An obstacle sensor has four infrared lamps and one receiver in a small housing, and this is the housing's lid. Heights are from the housing's underside, positions from its centre. The lower half, 26 mm wide and 28 mm long, ends at 6 mm. The circuit board's top is at 3.4 mm, with the 4 x 5 mm receiver in its middle reaching 7.4 mm. The 3 mm lamps lie at 6 mm and face left, right, back and front; the front one's legs come within 5.7 mm of the centre, behind a window 13.6 mm wide that reaches from 1.4 to 8.8 mm. Screws rise from below at (6.2, 7.5) and (−6.2, −7.5). A dome that passes infrared, with a 4.9 mm neck and a 6 mm flange, sits above the receiver, which may see light only through it. Yearly quantity: 200,000.

The receiver must not see its own lamps, so the main feature hangs inside the lid: a shaft, 6.2 x 8.4 mm inside with a 1 mm wall, that stands on the board round the receiver. Its front face is 5.3 mm from the centre, just behind the front lamp's legs. Black ABS stops the light, and one moulding gives lid and shaft together, with no joint to leak.

The dome's neck goes up through a 5 mm hole in the roof from inside, and its flange stays under the roof within the shaft. The lid is 4 mm high with 1.2 mm walls. The inside faces of its front and back walls stand 12.75 mm from the centre near the lower edge and come in to 12.7 mm under the roof, so the mould's core draws free. Set in from the roof's outline by as much as the side walls, they would stand at 12.96 mm there, which would catch the core by 0.2 mm at each end and thin these walls to 0.9 mm. Its lower edge has half-round seats that close over the left, right and rear lamps, and a slot for the front window. Two bosses reach down to the board, so the same screws hold lid, board and lower half together.

The model, in CadQuery:

```python
"""Turret cap."""

import math
import cadquery as cq

WALL = 1.2
DRAFT = 0.7
SMALL = dict(pilot=1.1, boss=3.4)  # 1.4 mm
TURRET_SPLIT = 6
TURRET_H = 10
TURRET = [(10.5, -14), (13, -4), (13, 5), (10.5, 14)]
TURRET_TOP = [(7.7, -13.8), (10, -2), (10, 3), (7.7, 13.8)]
PANE = (7, 8.8)  # half width and top of the front window
TURRET_SCREWS, TURRET_BOARD_Z = [(6.2, 7.5), (-6.2, -7.5)], 2.6
EMITTERS = [0, 90, 180]  # heading
BAFFLE, BAFFLE_WALL = (6.2, 8.4), 1  # the shaft that hides the receiver from the emitters


def outline(points, radius, z):
    """A closed outline with rounded corners."""
    wire = cq.Wire.makePolygon([cq.Vector(x, y, z) for x, y in points], close=True)
    return wire.fillet2D(radius, wire.Vertices())


def both(half):
    """The points of an outline that is symmetric about x = 0."""
    return [*half, *[(-x, y) for x, y in reversed(half)]]


def pin(at, d, z0, z1, draft=DRAFT):
    """A round boss, d across at z0; it narrows toward z1 by the draft."""
    height = abs(z1 - z0)
    tip = d / 2 - height * math.tan(math.radians(draft))
    return cq.Solid.makeCone(d / 2, tip, height, cq.Vector(*at, z0), cq.Vector(0, 0, math.copysign(1, z1 - z0)))


def inset(points, by):
    """The corners of a polygon, moved in by a wall."""
    moved = []
    for before, here, after in zip(points[-1:] + points[:-1], points, points[1:] + points[:1]):
        u, v = [cq.Vector(a[1] - b[1], b[0] - a[0], 0).normalized() for a, b in ((before, here), (here, after))]
        step = (u + v) * (by / (1 + u.dot(v)))
        moved.append((here[0] + step.x, here[1] + step.y))
    return moved


def turret_body(wall=0.0):
    plan, top = inset(both(TURRET), wall), inset(both(TURRET_TOP), 0.7 * wall)
    # the front and back faces of the room come in toward the roof, so that the mould's core draws
    end = max(y for _, y in plan) - 0.1
    top = [(x, max(-end, min(end, y))) for x, y in top]
    levels = [(TURRET_SPLIT, plan), (TURRET_SPLIT + 1.2 - 0.4 * wall, inset(plan, 0.05)), (TURRET_H - wall, top)]
    return cq.Solid.makeLoft([outline(points, 1.7 - wall, z) for z, points in levels], True)


def emitter_axis(heading):
    angle = math.radians(heading)
    return cq.Plane(origin=(0, 0, TURRET_SPLIT), xDir=(0, 0, 1), normal=(math.cos(angle), math.sin(angle), 0))


def shaft(foot, top):
    wires = []
    for z, grow in ((TURRET_BOARD_Z + 0.8, foot), (TURRET_H - WALL, top)):
        x, y = BAFFLE[0] / 2 + grow, BAFFLE[1] / 2 + grow
        wires.append(outline([(-x, -y), (x, -y), (x, y), (-x, y)], 1.1 + grow, z))
    return cq.Solid.makeLoft(wires, True)


cap = cq.Workplane(obj=turret_body())
upper = cq.Workplane("XY", origin=(0, 0, TURRET_SPLIT)).box(40, 40, 4, centered=(True, True, False))
for heading in EMITTERS[::2]:
    flange = pin((0, 0), 5.6, 11.5, 14.3, 4).moved(cq.Location(emitter_axis(heading)))
    cap = cap.union(cq.Workplane(obj=flange).intersect(upper))
cap = cap.cut(cq.Workplane(obj=turret_body(WALL)))

# Half-round seats for the three outer emitters, and the front window
for heading in EMITTERS:
    cap = cap.cut(cq.Workplane(emitter_axis(heading)).workplane(offset=9).circle(3.2 / 2).extrude(7))
half, high = PANE
window = (
    cq.Workplane("XY", origin=(0, -13.75, TURRET_SPLIT))
    .rect(2 * half, 4.5)
    .extrude(high - TURRET_SPLIT, taper=2)
)
cap = cap.cut(window)

for at in TURRET_SCREWS:
    cap = cap.union(cq.Workplane(obj=pin(at, SMALL["boss"] - 0.2, TURRET_H - WALL + 0.2, TURRET_BOARD_Z + 0.8)))

# Cored pilot holes with a lead-in
mouth, bottom, r = TURRET_BOARD_Z + 0.8, TURRET_H - WALL, SMALL["pilot"] / 2
pilot = (
    cq.Workplane("XZ")
    .polyline([
        (0, mouth - 0.1),
        (r + 0.35, mouth - 0.1),
        (r, mouth + 0.25),
        (r - 0.01 * (bottom - mouth), bottom),
        (0, bottom),
    ])
    .close()
    .revolve(360, (0, 0, 0), (0, 1, 0))
)
for x, y in TURRET_SCREWS:
    cap = cap.cut(pilot.translate((x, y, 0)))

# a black shaft stands on the board round the receiver, so that light reaches it through the dome only
cap = cap.union(cq.Workplane(obj=shaft(BAFFLE_WALL + 0.06, BAFFLE_WALL + 0.12)))
cap = cap.cut(cq.Workplane(obj=shaft(0.06, 0)))
cap = cap.cut(cq.Workplane("XY", origin=(0, 0, TURRET_H - WALL)).circle(5 / 2).extrude(WALL))

result = cap
```
